- Joins a cam shaft to its crank pin. Through them a motor or a hand lever compresses the spring that closes a circuit breaker, and the spring then drives the shaft on.
- The pin's axis is 18 mm from the shaft's.
- Along the shaft, from the face of its bearing's flange: the shaft's 20 mm shoulder ends at 0.2, and a 14 mm spigot goes on from there. The eye of the spring's rod, on the 10 mm crank pin, begins at 5.5. The spring pushes in line with 11.5.
- Load: 1.1 kN at the pin, once a turn, for 10,000 turns.
- Shaft and pin are of case-hardening steel, and are hardened only after the three are joined.
- From 36 mm beyond the pin's axis, toward the spring, the rod is 27 mm thick and would foul anything here.
- 25,000 a year.

There are only 5.3 mm between the shaft's shoulder and the rod's eye, so the web is a flat plate of 5, and nothing may stand out from either face.

That rules out nuts and raised welds. Shaft and pin enter close holes of 14 and 10 from opposite sides, and each is plug-welded at its far end, in a chamfer of 1.5 that is then dressed flush.

The spring's line lies 8.8 mm from the web's middle. So 1.1 kN bends the web with 9.7 N m, and between the two holes, where it is about 24 wide, that makes some 100 MPa. The ends have radii of 14 and 10, which leaves 7 and 5 mm of steel round the holes, and 4 of air before the rod's thick part.

The web goes through the furnace with shaft and pin. I make it of S355, whose core hardens little, so it stays tough between the two hard parts. It is blanked, and its holes are reamed to set the throw.

The model, in FreeCAD:

```python
"""Crank web.

The origin is on the shaft's axis, in the face beside the rod's eye, 5.2 from the bearing's flange; z runs back toward the bearing.
"""

import FreeCAD as App
import Part
from FreeCAD import Vector
from math import acos, atan2, cos, degrees, radians, sin


def polar(centre, radius, angle):
    return centre + Vector(radius * cos(radians(angle)), radius * sin(radians(angle)), 0)


def heading(p, q):
    return degrees(atan2(q.y - p.y, q.x - p.x))


O = Vector(0, 0, 0)
WELD_CHAMFER = 1.5
WEB_T = 5
CRANK_R = 18
CRANK_PIN_D = 10
WEB_SEAT = 14


def lever(*eyes):
    """Two round eyes (centre, radius) with straight flanks between them."""
    (p, a), (q, b) = eyes
    way, flank = heading(p, q), degrees(acos((a - b) / (q - p).Length))
    p_left, p_right = polar(p, a, way + flank), polar(p, a, way - flank)
    q_left, q_right = polar(q, b, way + flank), polar(q, b, way - flank)
    outline = Part.Wire([
        Part.Arc(p_left, polar(p, -a, way), p_right).toShape(),
        Part.LineSegment(p_right, q_right).toShape(),
        Part.Arc(q_right, polar(q, b, way), q_left).toShape(),
        Part.LineSegment(q_left, p_left).toShape(),
    ])
    return Part.Face(outline)


def make_crank_web():
    crank_pin = Vector(CRANK_R, 0, 0)
    web = lever((O, 14), (crank_pin, 10)).extrude(Vector(0, 0, WEB_T))
    for at, d, face in ((O, WEB_SEAT, 0), (crank_pin, CRANK_PIN_D, WEB_T)):  # plug welds, dressed flush
        web = web.cut(Part.makeCylinder(d / 2, WEB_T, at))
        centre = at + Vector(0, 0, face)
        rim = [
            e for e in web.Edges
            if isinstance(e.Curve, Part.Circle)
            and abs(e.Curve.Radius - d / 2) < 1e-6
            and (e.Curve.Center - centre).Length < 1e-6
        ]
        web = web.makeChamfer(WELD_CHAMFER, rim)
    return web


result = make_crank_web()
Part.show(result)
```
